A steering servo hangs in its chassis by this upper housing section, which also covers the gears. Positions are in mm from the centre of the servo's underside, x toward the output, z up.

- Joint with the middle case at z 13.2, outline 40.5×21; its locating lip, 37.94×18.44 with cut corners, rises to 15.5; 0.5 seal cord round the lip
- Four M2 screws from below at (±18.05, ±8.3), ending at z 19.2
- Output at x 9.95: wheel Ø17.1; bearing Ø12×3 from z 22, shim 0.1 and play 0.1 above it; O-ring 6×0.5 on the Ø6 shaft; spline from z 26.2
- Bushes Ø3.02 at x −0.8 and −9.5, flanges 0.3 thick, thrust faces at z 22.15; shaft tips to 24.25
- Chassis: M3 screws in rubber bushes, 4.5 holes on 49×9.5; mounting face at most 18 up
- Load: 1.67 N m, with 83 N sideways at z 30
- Splashes; low mass; 2,000 a year

The steering load enters at the output bearing and leaves through the mounting ears, so both belong to one stiff piece. It is milled from 6061-T6 and anodised.

The gear room, the bearing seat and both bush seats are cut from the joint face in one holding, which keeps them in line. The room, 38 x 18.5 mm, takes the middle case's lip with 0.03 mm a side.

The ears are 2.3 mm thick with their underside at z 16.3. The sideways pull rocks the case: 83 x 13.7 / 9.5 / 2 = 60 N at each hole. On a 4.25 mm arm and half the ear's 18 mm width that is about 32 MPa, far below yield.

The M2 screws get 6 mm of thread. The O-ring lies in a 6.8 mm seat, which squeezes its cord by 0.1 mm. A hollow 1.25 mm deep in the ceiling saves mass and leaves a boss round the bushes.

The model, in CadQuery:

```python
"""Top case."""

import math
import cadquery as cq

CASE_L, CASE_W, CASE_H = 40.5, 21.0, 26.2
CORNER_R = 1.2
UPPER_JOINT = 13.2
SEAM_CHAMFER = 0.15
SIDE_TOP, SHOULDER_Z, END_STEP_Z, END_STEP_X = 24.0, 24.6, 24.1, 19.2
FACET_ANGLE = 30  # the four corner facets
FACET_X, FACET_Y = 15.3, 4.3  # where a facet meets the top of the side and of the end
ROOF_Z, ROOF_R, ROOF_X, EAVE_CHAMFER, TAIL_SLOPE = 25.9, 9.8, 9.5, 0.3, 2  # round about ROOF_X, and falling from there
NOSE_X, NOSE_SLOPE_X, NOSE_CORNER_X, NOSE_SLOPE = -19.1, -12.5, -13.2, 10
BOSS_R, BOSS_FOOT_R, BOSS_SLOPE = 4.4, 8.2, 10
TAB_SPAN, TAB_W, TAB_Z, TAB_T = 54.4, 18.0, 16.3, 2.3
TAB_R, TAB_BLEND_R = 0.8, 2.0
MOUNT_X, MOUNT_Y, MOUNT_D, MOUNT_SLOT = 49.0, 9.5, 4.5, 3.2  # standard servo mount, for M3 screws in rubber bushes
SCREW_INSET = 2.2
SCREW_X, SCREW_Y = CASE_L / 2 - SCREW_INSET, CASE_W / 2 - SCREW_INSET
SCREW_D = 2.0
SCREW_PITCH = 0.4
SCREW_TAP_DEPTH = 6.7
SCREW_DRILL_DEPTH = 7.6
PINION_2, WHEEL_3 = (0.3, 13, 0.4, 0.01), (0.3, 45, -0.4, 0.01)
PINION_3, OUTPUT_WHEEL = (0.5, 10, 0.4, 0.01), (0.5, 33, -0.4, 0.01)  # with the journals' play, the output has about 0.5 degrees of free play
WHEEL_1_W, WHEEL_2_W, WHEEL_3_W, OUTPUT_W = 1.0, 1.4, 2.0, 3.6
GEAR_GAP, END_PLAY = 0.3, 0.15
COLLAR_T = 0.3
BUSH_D = 3.0
BUSH_FLANGE_T = 0.3
BUSH_SEAT_DEPTH = 2.05


def pitch_d(gear):
    return gear[0] * gear[1]


OUTPUT_X = CASE_L / 2 - 10.3
MIDDLE_X = OUTPUT_X - (pitch_d(PINION_3) + pitch_d(OUTPUT_WHEEL)) / 2
FAR_X = MIDDLE_X - (pitch_d(PINION_2) + pitch_d(WHEEL_3)) / 2  # the motor stands on this axis too
NEST_Z = 12.4
WHEEL_1_Z = NEST_Z + BUSH_FLANGE_T
PINION_1_L = WHEEL_1_W + GEAR_GAP + WHEEL_2_W
PINION_3_Z = WHEEL_1_Z + PINION_1_L + COLLAR_T
OUTPUT_Z = PINION_3_Z + 0.1
WHEEL_3_Z = OUTPUT_Z + OUTPUT_W + GEAR_GAP
GEARS_TOP = WHEEL_3_Z + WHEEL_3_W
CEILING_Z = GEARS_TOP + COLLAR_T + END_PLAY + BUSH_FLANGE_T
UPPER_BEARING = (6.0, 12.0, 3.0)
UPPER_BEARING_Z = GEARS_TOP + GEAR_GAP
SHIM_T = 0.1
SHAFT_END_PLAY = 0.1
UPPER_SEAT_TOP = UPPER_BEARING_Z + UPPER_BEARING[2] + SHAFT_END_PLAY + SHIM_T
ROOM_L, ROOM_W, ROOM_CUT, ROOM_R = 38.0, 18.5, 5.5, 2.8  # the eight-sided room that passes inside the screws
LEAD_IN = 0.2
SEAL_W = 0.65
SEAL_DEPTH = 0.4
POCKET_R = 1.6
VAULT_Z, VAULT_X, VAULT_INSET, BUSH_BOSS_D = 23.7, 2.4, 0.8, 5.6  # lightens the top case, round the bushes
SHAFT_SEAL_D, SHAFT_SEAL_DEPTH, SHAFT_HOLE = 6.8, 0.45, 6.2
SCREW_SPOTS = [(sx * SCREW_X, sy * SCREW_Y) for sx in (-1, 1) for sy in (-1, 1)]


def tan(degrees):
    return math.tan(math.radians(degrees))


def level(z):
    return cq.Workplane("XY", origin=(0, 0, z))


def block(plane, length, width, height):
    """A box that stands on a plane, centred on its origin."""
    return cq.Workplane(plane).box(length, width, height, centered=(True, True, False))


def rod(x, y, d, z0, z1):
    """A round bar from z0 up to z1: a boss, or a hole when it is subtracted."""
    return cq.Solid.makeCylinder(d / 2, z1 - z0, cq.Vector(x, y, z0))


def lead_in(x, y, d, z, way, size=LEAD_IN):
    """The chamfer at a hole's mouth, on a face that looks up (way 1) or down (-1)."""
    return cq.Solid.makeCone(d / 2 + size, d / 2, size, cq.Vector(x, y, z), cq.Vector(0, 0, -way))


def room(z0, z1, grow=0.0):
    return (
        level(z0)
        .box(ROOM_L + 2 * grow, ROOM_W + 2 * grow, z1 - z0, centered=(True, True, False))
        .edges("|Z")
        .chamfer(ROOM_CUT + grow * (2 - math.sqrt(2)))
        .edges("|Z")
        .fillet(ROOM_R + grow)
    )


def tabs():
    """Both tabs, whose sides blend into the case's corners."""
    corner = cq.Vector(CASE_L / 2 - CORNER_R, CASE_W / 2 - CORNER_R)
    rise, reach = TAB_W / 2 + TAB_BLEND_R - corner.y, CORNER_R + TAB_BLEND_R - 0.02
    blend = corner + cq.Vector(math.sqrt(reach**2 - rise**2), rise)
    root = blend + (corner - blend) * (TAB_BLEND_R / reach)
    tip, side = TAB_SPAN / 2, TAB_W / 2
    slot_top, slot_bottom = (MOUNT_Y + MOUNT_SLOT) / 2, (MOUNT_Y - MOUNT_SLOT) / 2
    neck = MOUNT_X / 2 + math.sqrt(MOUNT_D**2 - MOUNT_SLOT**2) / 2
    return (
        level(TAB_Z)
        .moveTo(root.x, root.y)
        .radiusArc((blend.x, side), -TAB_BLEND_R)
        .lineTo(tip - TAB_R, side)
        .radiusArc((tip, side - TAB_R), TAB_R)
        .lineTo(tip, slot_top + TAB_R)
        .radiusArc((tip - TAB_R, slot_top), TAB_R)  # the slot's mouth
        .lineTo(neck, slot_top)
        .threePointArc(((MOUNT_X - MOUNT_D) / 2, MOUNT_Y / 2), (neck, slot_bottom))
        .lineTo(tip - TAB_R, slot_bottom)
        .radiusArc((tip, slot_bottom - TAB_R), TAB_R)
        .lineTo(tip, 0)
        .lineTo(corner.x, 0)
        .lineTo(corner.x, corner.y)
        .close()
        .extrude(TAB_T)
        .mirror("XZ", union=True)
        .mirror("YZ", union=True)
    )


def vault():
    """A hollow in the gear room's ceiling, round the boss of both upper bushes."""
    height = VAULT_Z - CEILING_Z
    beyond = cq.Workplane("XY", origin=(VAULT_X, 0, CEILING_Z)).box(CASE_L, CASE_L, height, centered=(False, True, False))
    boss = (
        cq.Workplane("XY", origin=((FAR_X + OUTPUT_X) / 2, 0, CEILING_Z))
        .slot2D(OUTPUT_X - FAR_X + BUSH_BOSS_D, BUSH_BOSS_D)
        .extrude(height)
    )
    return room(CEILING_Z, VAULT_Z, -VAULT_INSET).cut(beyond).cut(boss).faces(">X").edges("|Z").fillet(POCKET_R)


def facet_plane(sx, sy):
    """The sloping face that cuts off one top corner."""
    out = cq.Vector(sx * (CASE_W / 2 - FACET_Y), sy * (CASE_L / 2 - FACET_X)).normalized()
    return cq.Plane(
        origin=(sx * FACET_X, sy * CASE_W / 2, SIDE_TOP),
        xDir=cq.Vector(out.y, -out.x, 0),
        normal=out * tan(FACET_ANGLE) + cq.Vector(0, 0, 1),
    )


def shoulder_plane(sy):
    return cq.Plane(origin=(0, sy * CASE_W / 2, SIDE_TOP), xDir=(1, 0, 0), normal=(0, sy, 1))


def nose_plane(sy):
    """The 45 degree face that narrows the roof toward the far end."""
    return cq.Plane(origin=(NOSE_CORNER_X, sy * ROOF_R, SHOULDER_Z), normal=(-1, sy, math.sqrt(2)))


def roof():
    """The raised roof over the gears: level in the middle, falling toward both ends, with a shallow cone round the output."""
    part = (
        level(SHOULDER_Z)
        .moveTo(ROOF_X, -ROOF_R)
        .threePointArc((ROOF_X + ROOF_R, 0), (ROOF_X, ROOF_R))
        .lineTo(NOSE_X, ROOF_R)
        .lineTo(NOSE_X, -ROOF_R)
        .close()
        .extrude(ROOF_Z - SHOULDER_Z)
    )
    tail = cq.Plane(origin=(ROOF_X, 0, ROOF_Z), xDir=(0, -1, 0), normal=(tan(TAIL_SLOPE), 0, 1))
    part = part.cut(block(tail, CASE_L, CASE_L, 2))
    eave = [(ROOF_R - EAVE_CHAMFER - 1, 1), (ROOF_R + 0.1, 1), (ROOF_R + 0.1, -EAVE_CHAMFER - 0.1)]
    round_eave = cq.Workplane("XZ").polyline(eave).close().revolve(180, (0, 0, 0), (0, 1, 0))
    part = part.cut(round_eave.val().moved(cq.Location(tail)))
    for sy in (-1, 1):  # the chamfered eave runs on along both sides
        part = part.cut(
            cq.Workplane("YZ", origin=(ROOF_X, 0, ROOF_Z))
            .polyline([(sy * r, z) for r, z in eave])
            .close()
            .extrude(-CASE_L)
        )
    nose_top = cq.Plane(origin=(NOSE_SLOPE_X, 0, ROOF_Z), xDir=(0, 1, 0), normal=(-tan(NOSE_SLOPE), 0, 1))
    for plane in (nose_top, nose_plane(-1), nose_plane(1)):
        part = part.cut(block(plane, CASE_L, CASE_L, 8))
    foot_z = CASE_H - (BOSS_FOOT_R - BOSS_R) * tan(BOSS_SLOPE)
    cone = cq.Solid.makeCone(BOSS_FOOT_R, BOSS_R, CASE_H - foot_z, cq.Vector(OUTPUT_X, 0, foot_z))
    return part.union(cq.Workplane(obj=cone))


case = (
    level(UPPER_JOINT)
    .box(CASE_L, CASE_W, SHOULDER_Z - UPPER_JOINT, centered=(True, True, False))
    .edges("|Z")
    .fillet(CORNER_R)
    .faces("<Z")
    .edges()
    .chamfer(SEAM_CHAMFER)
)
for sy in (-1, 1):
    case = case.cut(block(shoulder_plane(sy), 2 * CASE_L, 4, 2))
for sx in (-1, 1):
    for sy in (-1, 1):
        case = case.cut(block(facet_plane(sx, sy), CASE_W, 9, 3))
case = case.union(tabs()).union(roof())

# a step at each end
case = case.cut(
    cq.Workplane("XZ")
    .moveTo(END_STEP_X, END_STEP_Z)
    .rect(3, 3, centered=False)
    .extrude(CASE_W, both=True)
)
case = case.cut(
    cq.Workplane("XZ")
    .polyline([(NOSE_X, END_STEP_Z), (NOSE_X + 3, END_STEP_Z + 3), (NOSE_X - 3, END_STEP_Z + 3), (NOSE_X - 3, END_STEP_Z)])
    .close()
    .extrude(CASE_W, both=True)
)

# the seal's rebate, the gear room and its vault
case = case.cut(room(UPPER_JOINT, UPPER_JOINT + SEAL_DEPTH, SEAL_W))
case = case.cut(room(UPPER_JOINT, CEILING_Z))
case = case.cut(vault())

# the bearing's seat, the O-ring's seat, the shaft's hole and the bushes' seats
for d, top in ((UPPER_BEARING[1], UPPER_SEAT_TOP), (SHAFT_SEAL_D, UPPER_SEAT_TOP + SHAFT_SEAL_DEPTH), (SHAFT_HOLE, CASE_H)):
    case = case.cut(rod(OUTPUT_X, 0, d, CEILING_Z, top))
case = case.cut(lead_in(OUTPUT_X, 0, UPPER_BEARING[1], CEILING_Z, -1))
for x in (MIDDLE_X, FAR_X):
    case = case.cut(rod(x, 0, BUSH_D, CEILING_Z, CEILING_Z + BUSH_SEAT_DEPTH))
    case = case.cut(lead_in(x, 0, BUSH_D, CEILING_Z, -1, LEAD_IN / 2))
for x, y in SCREW_SPOTS:
    case = case.cut(rod(x, y, SCREW_D, UPPER_JOINT, UPPER_JOINT + SCREW_TAP_DEPTH))
    case = case.cut(rod(x, y, SCREW_D - SCREW_PITCH, UPPER_JOINT, UPPER_JOINT + SCREW_DRILL_DEPTH))

result = case
```
